- A small cover for the outside of a robot's wrist. It hides the screws of the joint's output and keeps the arm's cable in its groove.
- It lies on a flat aluminium strap: a disc 58 across round the wrist axis, running on along +x, 32 wide, to x = 58.
- In the strap, from the axis: a 14 mm cable mouth, then a groove 7 wide and 3.6 deep out to x = 40, where the cable dives through a slot 9 wide that ends at x = 48.5.
- Four M3 heads on a 24 circle lie just below the strap's face.
- Four more M3 heads, of the screws that hold the strap itself, are flush with its face at x = 40 and 53, y = ±10.
- M2.5 threads are ready in the strap at y = ±21, x = 0.
- The cable needs a little more height than the groove gives, above all where it bends out of the mouth.
- No load but knocks and sleeves. 100 a year.

The cable's way gives the shape: a disc over the mouth and the screws, with a neck along the groove, like a keyhole. The disc is 51 across, so it stays inside the strap's edge and still takes both screws. The neck is 18 wide and ends at x = 50, past the slot. It lies over the edges of the two strap screws at x = 40, so the lid has to come off before they do.

It's 3.5 thick. Underneath, a recess 2.3 deep follows the mouth and the groove, 9 wide, and gives the cable its extra height under a 1.2 mm skin. Both screws clamp 1.5 mm of nylon; their heads stand 0.5 proud, which I accept to keep the lid thin.

The outer edge has a 1 mm chamfer, so sleeves slide off. Printing in nylon powder suits a small piece with a recess in it, and many fit in one build. Then it's smoothed and painted.

The model, in build123d:

```python
"""Wrist lid, drawn outside down: x and y start at the wrist axis, the strap's face is at z = -5.6, and the lid's outside is at z = -9.1."""

import math
from dataclasses import dataclass, replace
from build123d import *

PITCH = {2.5: 0.45, 3: 0.5, 4: 0.7, 5: 0.8, 6: 1.0, 8: 1.25}
CLEARANCE = {2.5: 2.9, 3: 3.4, 4: 4.5, 5: 5.5, 6: 6.6}
COUNTERBORE = {2.5: 4.9, 3: 6.1, 4: 7.5, 5: 9.2, 6: 10.6}
SUNK_HEAD = 2.24
BEARINGS = {"6801": (12, 21, 5), "6802": (15, 24, 5), "6803": (17, 26, 5), "6805": (25, 37, 7)}  # bore, outside, width
BOARD = 1.6
Z = Vector(0, 0, 1)
HERE = Location()
CUT = Mode.SUBTRACT


def frame(origin, z, x=None):
    """A place whose z axis, and x axis if given, point as stated."""
    return Location(Plane(origin, x_dir=x, z_dir=z))


def polar(radius, angle):
    return radius * math.cos(math.radians(angle)), radius * math.sin(math.radians(angle))


def bolt_circle(diameter, count, first):
    return [polar(diameter / 2, first + 360 * k / count) for k in range(count)]


def disc(diameter, u=0, v=0):
    return Face(Wire.make_circle(diameter / 2, Plane((u, v, 0))))


def outline(corners):
    """A face inside the corners (u, v) or (u, v, radius)."""
    points, edges, ends = [Vector(c[0], c[1]) for c in corners], [], []
    for k, (corner, here) in enumerate(zip(corners, points)):
        if len(corner) < 3 or not corner[2]:
            ends.append((here, None, here))
            continue
        back, ahead = (points[k - 1] - here).normalized(), (points[(k + 1) % len(points)] - here).normalized()
        half = math.acos(back.dot(ahead)) / 2
        reach, rise = corner[2] / math.tan(half), corner[2] / math.sin(half) - corner[2]
        ends.append((here + back * reach, here + (back + ahead).normalized() * rise, here + ahead * reach))
    for k, (start, middle, end) in enumerate(ends):
        if (ends[k - 1][2] - start).length > 1e-6:
            edges.append(Edge.make_line(ends[k - 1][2], start))
        if middle is not None:
            edges.append(Edge.make_three_point_arc(start, middle, end))
    face = Face(Wire(edges))
    return face if face.normal_at().Z > 0 else -face


def rectangle(u0, u1, v0, v1, radius=0):
    return outline([(u0, v0, radius), (u1, v0, radius), (u1, v1, radius), (u0, v1, radius)])


def lever(a, diameter_a, b, diameter_b):
    """Two round ends and the tangents between them; a slot if both ends are alike."""
    a, b = Vector(a), Vector(b)
    way = (b - a).normalized()
    turn = math.degrees(math.acos((diameter_a - diameter_b) / 2 / (b - a).length))
    left, right = way.rotate(Axis.Z, turn) / 2, way.rotate(Axis.Z, -turn) / 2
    return Face(Wire([
        Edge.make_line(a + right * diameter_a, b + right * diameter_b),
        Edge.make_three_point_arc(b + right * diameter_b, b + way * diameter_b / 2, b + left * diameter_b),
        Edge.make_line(b + left * diameter_b, a + left * diameter_a),
        Edge.make_three_point_arc(a + left * diameter_a, a - way * diameter_a / 2, a + right * diameter_a),
    ]))


def blended(sketch, radius):
    """The sketch with its sharp inside corners rounded, as a cutter leaves them; a negative radius rounds the outside ones, for a pocket."""
    face = sketch.face()
    filled = lambda v: sum(face.is_inside(Vector(v) + Vector(polar(0.2, a + 7))) for a in range(0, 360, 15)) - 12
    corners = [v for v in face.vertices() if filled(v) * math.copysign(1, radius) > 1]
    return face.fillet_2d(abs(radius), corners) if corners else face


def along_z(sketch, z0, z1, mode=Mode.ADD, at=HERE):
    """Extrudes a sketch in (x, y)."""
    return extrude(at * Pos(0, 0, z0) * sketch, z1 - z0, dir=at.z_axis.direction, mode=mode)


def turned(profile, mode=Mode.ADD, at=HERE):
    """Revolves the corners (diameter, z) or (diameter, z, chamfer) about z."""
    points, corners = [Vector(c[0] / 2, c[1]) for c in profile], []
    for k, (corner, here) in enumerate(zip(profile, points)):
        neighbours = (points[k - 1], points[(k + 1) % len(points)])
        corners += [here + (p - here).normalized() * corner[2] for p in neighbours] if len(corner) > 2 else [here]
    return revolve(at * (Plane.XZ * outline([(p.X, p.Y) for p in corners])), at.z_axis, mode=mode)


def pegs(places, diameter, z0, z1, mode=Mode.ADD):
    """A cylinder along the z axis of each place."""
    with Locations(*(place * Pos(0, 0, (z0 + z1) / 2) for place in places)):
        Cylinder(diameter / 2, abs(z1 - z0), mode=mode)


def holes(places, diameter, z0, z1):
    pegs(places, diameter, z0, z1, CUT)


def break_edge(builder, axis, end, size):
    """Chamfers the outline of the first (0) or last (-1) face along an axis."""
    chamfer(builder.faces().filter_by(axis).sort_by(axis)[end].outer_wire().edges(), size)


@dataclass(frozen=True)
class Bolting:
    """A set of like screws. Each seat lies on the face of the tapped piece, with z toward the head; grip is what the screw clamps."""

    seats: list
    d: float
    length: float
    grip: float
    head: str = "Cap"

    def at(self, place):
        return replace(self, seats=[place * seat for seat in self.seats])

    def tap(self, depth=None):
        holes(self.seats, self.d, 0, -(depth or math.ceil(2 * (self.length - self.grip + 3.5 * PITCH[self.d])) / 2))

    def clear(self, sunk=0, start=0):
        """Clearance holes, and room for the head over a height of sunk."""
        holes(self.seats, CLEARANCE[self.d], start, self.grip)
        if self.head == "Countersunk":
            wide = self.d * SUNK_HEAD
            for seat in self.seats:
                turned([(0, self.grip - wide / 2), (wide + 1, self.grip + 0.5), (0, self.grip + 0.5)], CUT, seat)
        elif sunk:
            holes(self.seats, COUNTERBORE[self.d], self.grip, self.grip + sunk)

    def threads(self):
        """The tapped holes, as a bought piece lists them."""
        depth = self.length - self.grip + 2 * PITCH[self.d]
        return [{"male": False, "d": self.d, "pitch": PITCH[self.d], "from": s.position, "to": (s * Pos(0, 0, -depth)).position} for s in self.seats]


def facing(way, points):
    return [frame(point, way) for point in points]


WALL_START = 2
PILOT_HEIGHT, SPIGOT_HEIGHT = 2, 3.5
SHIM = 0.15  # diamond-coated friction shim between an output flange and its link
WAVE = 0.8
MOTOR_RING = (31, 35)


@dataclass(frozen=True)
class Module:
    name: str
    od: float
    length: float
    wall: float  # of the link that carries the case
    pilot: float  # the case's pilot, and the bore of its gear ring
    flange: float
    output: tuple  # bolt circle, count, thread, screw length, grip
    case: tuple  # bolt circle, count, thread, screw length
    race_end: float  # back of the crossed roller bearing
    gear_end: float
    stator: float
    stack: float
    winding: float  # height of the end windings
    air_gap: float  # diameter
    rotor_bore: float
    slots: int
    bearing: str
    idler: str  # bearing on the cap's journal
    tube: tuple  # bore, outside
    mouth: float  # cable mouth in the output
    cap: float
    window: float
    groove: float  # width of the cable ways in its links
    waist: tuple  # where the housing is turned down between its two flanges
    lid: float  # of the cap that carries a journal
    thread: float  # of the screws that close it
    cap_angles: tuple = (30, 90, 150, 210, 270, 330)
    post_angles: tuple = (60, 240)
    lead_angles: tuple = (35, 85, 135)
    shim: float = SHIM

    front = property(lambda m: WALL_START + m.wall)
    floor = property(lambda m: m.gear_end + 2.5)
    stack_start = property(lambda m: m.floor + 1 + m.winding)
    stack_end = property(lambda m: m.stack_start + m.stack)
    rim = property(lambda m: m.stack_end + max(m.winding + 2.5, 6.5))
    shield = property(lambda m: m.rim + 1.5)
    rear = property(lambda m: m.shield - 1 - WAVE - BEARINGS[m.bearing][2])  # where the rear bearing begins
    board = property(lambda m: m.shield + 4.3)
    board_top = property(lambda m: m.board + BOARD)
    board_d = property(lambda m: m.cap - 4.4)
    board_hole = property(lambda m: m.tube[0] + 1)
    tube_end = property(lambda m: m.tube[1] - 0.8)
    output_disc = property(lambda m: (m.board - 3, m.board - 1.4))
    stop_lip = property(lambda m: m.front - PILOT_HEIGHT - 0.2)
    journal = property(lambda m: BEARINGS[m.bearing][0])
    mesh = property(lambda m: (m.race_end + 2, m.gear_end - SPIGOT_HEIGHT - 0.5))  # where the teeth run
    rollers = property(lambda m: (m.flange + m.pilot) / 2)
    dowel = property(lambda m: Pos(-m.output[0] / 2, 0))
    dowel_d = property(lambda m: m.output[2] - 1)
    posts = property(lambda m: [polar(m.board_d / 2 - 3.6, a) for a in m.post_angles])
    leads = property(lambda m: [polar(max((m.stator + m.air_gap) / 4 - 0.4, MOTOR_RING[1] / 2 + 1.4), a) for a in m.lead_angles])

    @property
    def output_bolts(self):
        circle, count, d, length, grip = self.output
        return Bolting(facing(-Z, [(*p, 0) for p in bolt_circle(circle, count, 180 / count)]), d, length, grip)

    @property
    def case_bolts(self):
        circle, count, d, length = self.case
        return Bolting(facing(-Z, [(*p, self.gear_end) for p in bolt_circle(circle, count, 180 / count)]), d, length, self.gear_end - WALL_START - d - 0.1)

    @property
    def closing_bolts(self):
        """They hold reducer and housing together on the bench, and their heads clock the module in its link."""
        grip = self.gear_end - self.front + 1.5 - self.thread
        return Bolting(facing(-Z, [(*p, self.gear_end) for p in bolt_circle(self.case[0], 2, 0)]), self.thread, 5 * round(grip / 5 + 1), grip)

    @property
    def cap_bolts(self):
        length, grip = (10, 5) if self.cap < self.od else (20, self.length - 3 - self.rim)
        return Bolting(facing(Z, [(*polar(self.case[0] / 2, a), self.rim) for a in self.cap_angles]), self.thread, length, grip)

    @property
    def board_bolts(self):
        return Bolting(facing(Z, [(*p, self.board) for p in self.posts]), 2.5, 6, BOARD)


SMALL = Module("Small", od=55, length=63, wall=4, pilot=40, flange=32, output=(24, 4, 3, 8, 2.5), case=(48, 4, 2.5, 25), race_end=13, gear_end=23,
               stator=40, stack=10, winding=2.5, air_gap=27, rotor_bore=17, slots=12, bearing="6801", idler="6801", tube=(6, 8.6), mouth=14, cap=55, window=14, groove=7, waist=(29, 39),
               lid=2, thread=2.5, cap_angles=(30, 150, 270), post_angles=(220, 320), lead_angles=(55, 90, 125), shim=0)
LID = 3.5
WRIST_DUCT = 44
WRIST_CHEEK = 5.6
WRIST_LID_BOLTS = Bolting(facing(-Z, [(*polar(21, a), -WRIST_CHEEK) for a in (-90, 90)]), 2.5, 6, 1.5)
m = SMALL
diameter = 51
end = WRIST_DUCT + 6
cheek = WRIST_CHEEK
bolts = WRIST_LID_BOLTS

with BuildPart() as lid:
    along_z(blended(disc(diameter) + rectangle(0, end, -9, 9, 2), 3), -cheek - LID, -cheek)
    break_edge(lid, Axis.Z, 0, 1)
    along_z(disc(m.mouth) + lever((0, 0), 9, (end - 6, 0), 9), -cheek - LID + 1.2, -cheek, CUT)
    bolts.clear(sunk=LID)

result = lid.part
```
